The hand lever of an 80 A, 250 V DC rail breaker swings 45 degrees to each side of upright and drives the switch through a wire link; we need 300,000 a year. From its axis and the case's mid-plane, seen from the cover with the grip upright, the side walls have 5.2 mm bores 7.4 to 8.9 mm out, the hub's slot is 9.2 mm wide between round cheeks of 7.5 mm radius, and flanks 1.7 mm from the axis stop the lever. The link's 1.5 mm end enters from the cover side to 2.4 mm from the mid-plane, 4.9 mm out and 72.5 degrees clockwise of the grip, pushing with 25 N; a return spring on the base side needs a hold 5.0 mm out, 68 degrees anticlockwise; a 1 mm wire through case holes 5.9 mm above the axis must lock it off, leaning anticlockwise; neighbours stand at 17.8 mm pitch.

A hand touches this part and a metal link enters it, so it is all plastic: PA6-GF30 V0, stiff and flame retardant. It is injection moulded and parted at mid-width, with draft to both sides.

The hub is 8.8 mm wide and leaves 0.2 mm on each side of its slot; 5 mm journals run in the bores. The 3.4 mm neck lies flat on the flanks at both ends of the swing. Beyond a radius of 7.7 mm the grip spreads to 17.2 mm, so it clears the cheeks by 0.2 mm and stays inside the pitch. Small ridges give the finger hold.

A solid hub would sink as it cools. It is cored from both faces to a 2 mm web and a 1.2 mm rim, with solid pads left around the 1.6 mm link hole and behind the 1.4 mm spring peg. The journals have triangular sockets and the grip a cross hole.

A 1.4 mm notch in the rim meets the case holes only in the off position, so the wire can't lock the lever on.

The model, in CadQuery:

```python
"""Handle."""

from math import atan2, cos, degrees, hypot, radians, sin, tan

import cadquery as cq

DRAFT = 0.6
HUB_R = 6.4
HUB_HALF = 4.4
CHEEK_R, JOURNAL_D, JOURNAL_END, SOCKET_R = 7.5, 5, 8.5, 1.5
THROW = 45  # to each side of upright
NECK, GRIP_AT, GRIP_OVAL, GRIP_HALF, GRIP_HOLE = 3.4, 12.2, (2.85, 3.8), 8.6, 2.2
SEAL_AT, SEAL_D = 5.9, 1.4  # a sealing wire locks the handle off
CRANK, CRANK_ANGLE = 4.9, 62.5  # the link ends 25 degrees past dead centre, which holds the handle on
PEG_D, PEG_ANGLE = 1.4, 240  # takes the handle spring
TORSION_WIRE = 0.45
TORSION_R = 3.1
TORSION_LEGS = (3.9, 7.5)
LINK_D = 1.5


def polar(radius, angle):
    return radius * cos(radians(angle)), radius * sin(radians(angle))


PEG_OUT = TORSION_R + (TORSION_WIRE + PEG_D) / 2


def disc(radius, root, end, at=(0, 0), draft=DRAFT):
    """A round from height root to height end, narrowing by the mould's draft."""
    height = abs(end - root)
    tip = radius - height * tan(radians(draft))
    low, high = (radius, tip) if end > root else (tip, radius)
    return cq.Workplane(obj=cq.Solid.makeCone(low, high, height, cq.Vector(at[0], at[1], min(root, end))))


def box(x0, y0, x1, y1, root, end):
    """A block from height root to height end, narrowing by the mould's draft."""
    return (
        cq.Workplane("XY", origin=((x0 + x1) / 2, (y0 + y1) / 2, root))
        .rect(x1 - x0, y1 - y0)
        .extrude(end - root, taper=DRAFT)
    )


def widening_box(x0, y0, x1, y1, root, end):
    """A block of the given size at height root, widening by the draft towards end."""
    grow = abs(end - root) * tan(radians(DRAFT))
    return box(x0 - grow, y0 - grow, x1 + grow, y1 + grow, end, root)


def turned(body, angle):
    return body.rotate((0, 0, 0), (0, 0, 1), angle)


crank = polar(CRANK, CRANK_ANGLE - THROW)
peg_along = 0.9 - TORSION_LEGS[0]
peg_bearing = PEG_ANGLE - THROW + degrees(atan2(peg_along, PEG_OUT))
peg = polar(hypot(PEG_OUT, peg_along), peg_bearing)

seal = widening_box(-SEAL_D / 2, SEAL_AT - SEAL_D / 2, SEAL_D / 2, HUB_R + 1, 0, HUB_HALF)
handle = (
    disc(HUB_R, 0, HUB_HALF)
    .union(box(-NECK / 2, 0, NECK / 2, GRIP_AT - 2, 0, HUB_HALF))
    .cut(turned(seal, -THROW))
)

# cored to an even wall
core = (
    disc(HUB_R - 1.2, HUB_HALF, 1)
    .cut(disc(JOURNAL_D / 2, HUB_HALF, 1, draft=-DRAFT))
    .cut(turned(widening_box(0, -2.9, HUB_R, 2.9, HUB_HALF, 1), 30))
    .cut(turned(widening_box(0, -0.9, HUB_R, 0.9, HUB_HALF, 1), peg_bearing))
)
handle = handle.cut(core).union(disc(JOURNAL_D / 2, HUB_HALF, JOURNAL_END))

# grip: an oval of side arcs and an end arc, which meet at (corner_x, corner_y) from its middle
corner_x, corner_y = GRIP_OVAL[0] * cos(radians(50)), GRIP_OVAL[1] * sin(radians(50))
side_rise, end_rise = GRIP_OVAL[0] - corner_x, GRIP_OVAL[1] - corner_y
side_r = (corner_y**2 + side_rise**2) / (2 * side_rise)
end_r = (corner_x**2 + end_rise**2) / (2 * end_rise)

# the arcs are parted along the bisector of their corner
slope = tan((atan2(corner_y, side_r - side_rise) + atan2(end_r - end_rise, corner_x)) / 2)
apex = GRIP_AT + corner_y - corner_x * slope
reach = 3 * corner_x
wedge = (
    cq.Workplane("XY")
    .polyline([(0, apex), (reach, apex + reach * slope), (-reach, apex + reach * slope)])
    .close()
    .extrude(GRIP_HALF)
)
side = disc(side_r, 0, GRIP_HALF, (side_r - GRIP_OVAL[0], GRIP_AT))
end = disc(end_r, 0, GRIP_HALF, (0, GRIP_AT + GRIP_OVAL[1] - end_r))
oval = side.intersect(side.mirror("YZ")).cut(wedge).union(end.intersect(wedge))

# the neck flares into the oval from y = 8.9; both ends of the flare are buried
flare_x, flare_y = corner_x - NECK / 2, GRIP_AT - corner_y - 8.9
x0, y0 = NECK / 2 - 2 * flare_x, 8.9 - 2 * flare_y
x1, y1 = NECK / 2 + 4 * flare_x, 8.9 + 4 * flare_y
flare = (
    cq.Workplane("XY")
    .polyline([(-x0, y0), (x0, y0), (x1, y1), (-x1, y1)])
    .close()
    .extrude(GRIP_HALF, taper=DRAFT)
)
grip = (
    box(-NECK / 2, CHEEK_R - 1, NECK / 2, GRIP_AT - 2, 0, GRIP_HALF)
    .cut(disc(CHEEK_R + 0.2, 0, GRIP_HALF, draft=-DRAFT))
    .union(flare)
    .union(oval)
)
handle = handle.union(grip)

ribs = [
    ((GRIP_OVAL[0] - 0.1) * sin(a), GRIP_AT + (GRIP_OVAL[1] - 0.1) * cos(a))
    for a in map(radians, range(-81, 82, 18))
]
for rib in ribs:
    handle = handle.union(disc(0.35, 0, 7, rib))

# takes the tie bar of a second pole
tie_hole = cq.Solid.makeCone(GRIP_HOLE / 2 - 0.1, GRIP_HOLE / 2, GRIP_HALF, cq.Vector(0, GRIP_AT, 0))
handle = (
    handle.cut(cq.Workplane(obj=tie_hole))
    .copyWorkplane(cq.Workplane("XY", origin=(0, GRIP_AT, GRIP_HALF)))
    .pushPoints([(0, 0)])
    .cskHole(GRIP_HOLE - 0.2, 2 * 1.65, 75, depth=1)
    .pushPoints([(0, 2.7), (0, -2.7)])
    .hole(2 * 0.75, 0.1)
)

socket = (
    cq.Workplane("XY", origin=(0, 0, JOURNAL_END))
    .polygon(3, 2 * SOCKET_R)
    .extrude(1 - JOURNAL_END, taper=DRAFT)
)
handle = handle.cut(turned(socket, 10 - THROW))
handle = handle.union(handle.mirror("XY", (0, 0, 0)))

link_hole = (
    cq.Workplane("XY", origin=(crank[0], crank[1], HUB_HALF))
    .circle(LINK_D / 2 + 0.05)
    .extrude(-(HUB_HALF - 0.5))
)
spring_peg = (
    cq.Workplane("XY", origin=(peg[0], peg[1], -HUB_HALF))
    .circle(PEG_D / 2)
    .extrude(-1.3)
)
result = handle.cut(link_hole).union(spring_peg)
```
